Each of a robot vacuum's two drive wheels needs a tread that grips wood, tile and low rugs without marking them. The ABS hub's rim is 15 mm wide and tapers from 55 mm diameter at its inner edge to 54.6 mm at the outer; the axle runs 32 mm above the floor, the dock's flank passes 1.5 mm from the rim's inner edge, and a housing lies 2.2 mm from the outer. A wheel carries 5.5 N and pushes with 4.1 N at the motor's rated torque, over sills up to 10 mm; two per robot make 200,000 a year.

Pushing 4.1 N under 5.5 N of load asks for a friction of 0.75, so the tread must be an elastomer. I choose TPU, moulded straight over the ABS hub: the two bond in the mould, so there is no stretching on or gluing for 200,000 wheels, and the tyre can't creep off the tapered rim.

The axle's height gives 64 mm outside diameter, and so about 4.5 mm of TPU. Its width stays at the rim's 15 mm, because dock and housing are close on both sides. Two rows of 24 grooves, 2.4 mm wide at the tyre's sides, 2.2 mm in its middle and 1.5 mm deep, give edges that bite on a sill. The rows are staggered by half a pitch, so one row always has a land where the other has a groove, and the wheel rolls smoothly. The crown is highest in the middle, where the mould parts, and each row of grooves draws toward its own side without slides.

The part in FreeCAD (millimetres):

```python
"""Tyre, about the wheel's axle. z points outward, with the rim's inner edge at z = 17.5."""

import math

import FreeCAD as App
import Part
from FreeCAD import Vector

DRAFT = 0.6  # upright walls lean by this much
TYRE_D, TYRE_W, RIM_D, TREADS = 64, 15, 55, 24
TYRE_Z0 = 17.5  # the rim's inner edge, from the inboard face of the gear case that carries the wheel; the track is 200

ORIGIN, Z_AXIS = Vector(0, 0, 0), Vector(0, 0, 1)

z0, z1, r = TYRE_Z0, TYRE_Z0 + TYRE_W, TYRE_D / 2
middle = (z0 + z1) / 2

# the inboard half, solid to the axle
shoulder = Part.makeCone(r - 1, r - 0.1, 1, Vector(0, 0, z0))
crown = Part.makeCone(r - 0.1, r, middle - z0 - 1, Vector(0, 0, z0 + 1))
half = shoulder.fuse(crown)

# a groove narrows from the tyre's edge to its middle; the wedge tapers along y, so stand it up along z
lean = (middle - z0) * math.tan(math.radians(DRAFT))
groove = Part.makeWedge(
    r - 1.6, 0, -1.2, -1.2 + lean, r - 1.6 + lean,
    r + 1, middle - z0, 1.2, 1.2 - lean, r + 1 - lean,
)
groove.rotate(ORIGIN, Vector(1, 0, 0), 90)
groove.translate(Vector(0, 0, z0))
half = half.cut([groove.rotated(ORIGIN, Z_AXIS, k * 360 / TREADS) for k in range(TREADS)])

# two staggered rows of grooves
inboard = half.rotated(ORIGIN, Z_AXIS, 0.25 * 360 / TREADS)
outboard = half.mirror(Vector(0, 0, middle), Z_AXIS).rotated(ORIGIN, Z_AXIS, 0.75 * 360 / TREADS)

bore = Part.makeCone(RIM_D / 2, RIM_D / 2 - 0.2, TYRE_W, Vector(0, 0, z0))
tyre = inboard.fuse(outboard).cut(bore).removeSplitter()

result = tyre
Part.show(result)
```
